A robot's welded pedestal has two upright side plates under a long beam. Its short end needs a plate that ties them together from the foot up to the beam.

Datum: middle of the foot, x along the beam, z up from the platen.
- Side plates: inner faces at y = ±61; their end edge stands at x = -209 under the beam.
- Foot: top face at z = 28. The new plate stands on it.
- Beam: underside at z = 286. A 60 mm wide, 18 mm thick pad sits under it at x = -150.
- Two M12 screws with 18 mm heads hold the foot at x = -94, y = ±25. They must drop in from straight above, after welding.
- Twist from the beam: up to 230 N m; beam, side plates and this plate form the closed box that takes it.
- 300 a year, indoors, some oil.

The plate has to run from the foot out to the end of the side plates, passing over the foot's screws. One strip of 5 mm S235 does that with two bends of 6 mm inside radius: up at x = -68, then sloping out at about 49 degrees, then upright again at x = -204. It is laser-cut and bent, with no joints of its own, and welded along both side plates. It ends 2 mm under the beam, so the beam never rests on it.

At the foot's screws the box encloses about 128 x 170 mm, so 230 N m makes a shear of only about 1 N/mm2 in the full plate. The two slots for the screws take 42 of its 122 mm, which raises the mean shear there to about 1.6 N/mm2, still very little for S235. Thickness is therefore a matter of welding well to its neighbours, not of strength.

The screws come down through two slots in the slope. Seen from above, a slot in a sloping plate looks shorter than it is, so each is 38 mm long and 21 mm wide. That leaves a clear way of 21 mm both ways for the 18 mm heads.

CAD program (build123d, mm):

```python
"""Heel web."""

import functools
import math
from build123d import *

RIGHT = (1, 0, 0)
BACK = (0, 1, 0)
UP = (0, 0, 1)
CUT = Mode.SUBTRACT
FOOT_Y = 67
ADAPTER_T = 15
FOOT_T = 13
CHEEK_T = 6
WEB_T = 5
FOOT_TOP = ADAPTER_T + FOOT_T
PEDESTAL_TOP = 286
HEEL_X = -209
COLUMN_X = 68
COLUMN_TOP = 84
INSIDE_Y, CHEEK_TOP = FOOT_Y - CHEEK_T, PEDESTAL_TOP - 2
FOOT_BOLT_X = 94
FOOT_BOLT_Y = 25
SCREW_WAY = 21
PLANES = {"x": (Plane.YZ, 1, RIGHT), "y": (Plane.XZ, -1, BACK), "z": (Plane.XY, 1, UP)}


def round_corner(before, corner, after):
    """A sharp corner's point, or the three points of its arc."""
    at, r = Vector(*corner[:2]), corner[2] if len(corner) > 2 else 0
    if not r:
        return [at]
    a, b = ((Vector(*q[:2]) - at).normalized() for q in (before, after))
    half = math.radians(a.get_angle(b)) / 2
    return [at + a * (r / math.tan(half)), at + (a + b).normalized() * (r / math.sin(half) - r), at + b * (r / math.tan(half))]


def prism(axis, corners, a, b, mode=Mode.ADD, draft=0):
    """An outline of corners (u, v) or (u, v, radius), extruded along the axis from a to b."""
    plane, sign, way = PLANES[axis]
    with BuildSketch(plane.offset(sign * min(a, b))) as sketch:
        with BuildLine():
            arcs = [round_corner(*three) for three in zip(corners[-1:] + corners, corners, corners[1:] + corners[:1])]
            for arc, following in zip(arcs, arcs[1:] + arcs[:1]):
                if len(arc) == 3:
                    ThreePointArc(*arc)
                if (arc[-1] - following[0]).length > 1e-6:
                    Line(arc[-1], following[0])
        make_face()
    return extrude(sketch.sketch, abs(b - a), dir=way, taper=draft, mode=mode)


def folded(axis, line, t, a, b, r=0):
    """Sheet t thick along a middle line of corners, bent to the inside radius r."""
    r, line, sides = r or t, [Vector(*p) for p in line], ([], [])
    ways = [(q - p).normalized() for p, q in zip(line, line[1:])]
    for p, before, after in zip(line, ways[:1] + ways, ways + ways[-1:]):
        mitre, turn = Vector(-before.Y - after.Y, before.X + after.X) / (1 + before.dot(after)), before.cross(after).Z
        for side, sign in zip(sides, (1, -1)):
            q = p + mitre * (sign * t / 2)
            side.append((q.X, q.Y, 0 if abs(turn) < 1e-6 else r if turn * sign > 0 else r + t))
    prism(axis, sides[0] + sides[1][::-1], a, b)


PIECES = {}
STEEL = "mild steel S235"
PAINT = "#dcdcdc paint"


def listed(shape, name, **entry):
    shape.label = name
    PIECES[name] = entry
    return shape


def made(name, material, finish, **more):
    def wrap(make):
        return functools.cache(functools.wraps(make)(lambda: listed(make(), name, folder=make.__name__[5:], material=material, finish=finish, **more)))

    return wrap


def web(side, tip):
    """A web up from the foot and out to its tip, with two slots through which the foot's screws drop in"""
    knee = (side * COLUMN_X, COLUMN_TOP)
    slope = math.atan2(tip[1] - COLUMN_TOP, abs(tip[0]) - COLUMN_X)
    over_screws = (side * FOOT_BOLT_X, 0, COLUMN_TOP + (FOOT_BOLT_X - COLUMN_X) * math.tan(slope))
    folded("y", [(knee[0], FOOT_TOP), knee, tip, (tip[0], CHEEK_TOP)], WEB_T, -INSIDE_Y, INSIDE_Y, 6)
    with BuildSketch(Plane(over_screws, BACK, (-side * math.sin(slope), 0, math.cos(slope)))) as slots:
        with Locations((-FOOT_BOLT_Y, 0), (FOOT_BOLT_Y, 0)):
            SlotOverall(math.ceil((SCREW_WAY + WEB_T * math.sin(slope)) / math.cos(slope)), SCREW_WAY, rotation=90)
    extrude(slots.sketch, WEB_T, both=True, mode=CUT)


@made("Heel web", STEEL, PAINT)
def make_heel_web():
    with BuildPart() as p:
        web(-1, (HEEL_X + WEB_T, 240))
    return p.part


result = make_heel_web()
```
